Fastest plastic gear in a hobby servo: 2,870 rpm, driven by the motor's brass pinion and driving the next gear. It turns on a fixed, hardened 1.5 mm pin. Heights in mm, from this gear's underside:

- motor pinion: 10 teeth, module 0.25, 20°, shift +0.4, 8.75 away, from −0.5 to 1.5
- next wheel: 52 teeth, module 0.3, 25°, shift −0.25, 9.45 away on the same side, from 1.6 to 3.3
- fixed thrust pad, radius 1.8, at −0.1; floor at −0.7
- next gear on the same pin, from 3.9
- fixed flat wall 7.9 from the axis

The ratios are 6 : 1 in and 52 : 11 out. Stall torque here is 0.017 N·m. The next gear is lowered into mesh by hand, after this one. Greased, up to 65 °C; 300,000 a year.

Six to one from a 10-tooth pinion asks for 60 teeth. At module 0.25 their tips reach 7.65 mm, 0.25 mm short of the wall. The wheel is 1.0 mm thick, which leaves 0.6 mm under the next wheel. Its teeth carry only about 0.017 / 0.0075 = 2.3 N.

An 11-tooth pinion of module 0.3 rises to 3.8 mm, with 0.1 mm of end play under the gear above. Its top is chamfered by 0.3 mm at 45°, to lead the next wheel into mesh. The chamfer begins at 3.5 mm, above the next wheel's top at 3.3, so it costs no tooth contact. About 0.58 mm remains between the pinion's roots and the 1.55 mm bore.

I mould it in acetal, for quiet running on a greased pin. Three pin gates feed the flat underside, where the 0.7 mm to the floor leaves room for their pips.

The model, in FreeCAD:

```python
"""First gear. Flat first gear with its pinion upward"""

from math import atan, cos, hypot, pi, radians, sin, sqrt, tan
import FreeCAD as App
import Part
from FreeCAD import Vector

LEAD_IN = 0.3
BORE_PLAY = 0.05
END_PLAY = 0.1
FACE_GAP = 0.6
STAGES = [(0.25, 20, 10, 60, 0.4, 0.2), (0.3, 25, 11, 52, 0.25, 0.2), (0.45, 25, 10, 32, 0.2, 0.1), (0.55, 25, 10, 30, 0.2, 0.1)]
FLANK_DEPTH, PINION_THINNING = 1.8, 0.03  # in modules, as shift and backlash are; the wheel gives the rest of the backlash
ROOT_RELIEFS = [0.2, 0.06, 0.06, 0.06]  # each pinion's roots are sunk by this, in modules, so that the wheel's tips sweep clear of them, warm too
LEAST_ROLL = 0.08  # a pinion's flank begins this far along its involute, in radians, just under the first contact
PINION_TIP_R = [module * (pinion / 2 + 1 + shift) for module, _, pinion, _, shift, _ in STAGES]
GEAR1_FACE = 1
GEAR2_FACE = 1.7
GEAR1_Z = 23
GEAR2_Z = GEAR1_Z + GEAR1_FACE + FACE_GAP
GEAR3_Z = GEAR2_Z + GEAR2_FACE + FACE_GAP
GEAR1_H = GEAR3_Z - END_PLAY - GEAR1_Z
PIN_D = 1.5
PIN_CHAMFER = 0.2
GEAR_BORE = PIN_D + BORE_PLAY


def polar(radius, angle):
    return Vector(radius * cos(angle), radius * sin(angle), 0)


def spline(points):
    curve = Part.BSplineCurve()
    curve.interpolate(points)
    return curve.toShape()


def involute_gear(module, pressure_angle, teeth, shift, thinning, first_tooth, relief=0.0):
    """A spur gear's outline; each root is one full round, tangent to both flanks. One tooth points along first_tooth (degrees)."""
    alpha, pitch = radians(pressure_angle), 2 * pi / teeth
    base, tip = module * teeth / 2 * cos(alpha), module * (teeth / 2 + 1 + shift)
    at_base = (pi / 2 + 2 * shift * tan(alpha) - thinning) / teeth + tan(alpha) - alpha
    first, last = (sqrt(max((r / base) ** 2 - 1, LEAST_ROLL ** 2)) for r in (tip - FLANK_DEPTH * module, tip))
    rolls = [sqrt(first ** 2 + (last ** 2 - first ** 2) * share) for share in (0, 0.08, 0.25, 0.6, 1)]
    flank = [(base * hypot(1, roll), at_base - roll + atan(roll)) for roll in rolls]
    foot = flank[0][0] - relief * module
    flank[0] = (foot, flank[0][1] + first * relief * module / foot)
    gap = pitch / 2 - flank[0][1]
    root = foot * (cos(gap) - sin(gap) * tan((pi / 2 - gap - atan(first)) / 2))
    edges = []
    for k in range(teeth):
        middle = radians(first_tooth) + k * pitch
        rising = [polar(r, middle - half) for r, half in flank]
        falling = [polar(r, middle + half) for r, half in reversed(flank)]
        edges += [
            spline(rising),
            Part.LineSegment(rising[-1], falling[0]).toShape(),
            spline(falling),
            Part.Arc(falling[-1], polar(root, middle + pitch / 2), polar(foot, middle + pitch / 2 + gap)).toShape(),
        ]
    return Part.Face(Part.Wire(edges))


def pinion_of(stage):
    """A tooth points along +X, and with an even count one points along -X too."""
    module, pressure_angle, teeth, _, shift, _ = STAGES[stage]
    return involute_gear(module, pressure_angle, teeth, shift, PINION_THINNING, 0, ROOT_RELIEFS[stage])


def wheel_of(stage):
    """A gap lies on the X axis at both sides."""
    module, pressure_angle, _, teeth, shift, backlash = STAGES[stage]
    return involute_gear(module, pressure_angle, teeth, -shift, backlash - PINION_THINNING, 180 / teeth)


# The pinion's end is chamfered, to lead gear 2 into mesh
pinion = pinion_of(1).translated(Vector(0, 0, GEAR1_FACE)).extrude(Vector(0, 0, GEAR1_H - GEAR1_FACE))
end_r = PINION_TIP_R[1] - LEAD_IN
pinion = pinion.common(Part.makeCone(end_r + GEAR1_H, end_r, GEAR1_H))
wheel = wheel_of(0).extrude(Vector(0, 0, GEAR1_FACE))
gear = wheel.fuse(pinion).removeSplitter()
gear = gear.cut(Part.makeCylinder(GEAR_BORE / 2, GEAR1_H))
gear = gear.cut(Part.makeCone(GEAR_BORE / 2 + PIN_CHAMFER, GEAR_BORE / 2, PIN_CHAMFER))

result = gear
Part.show(result)
```
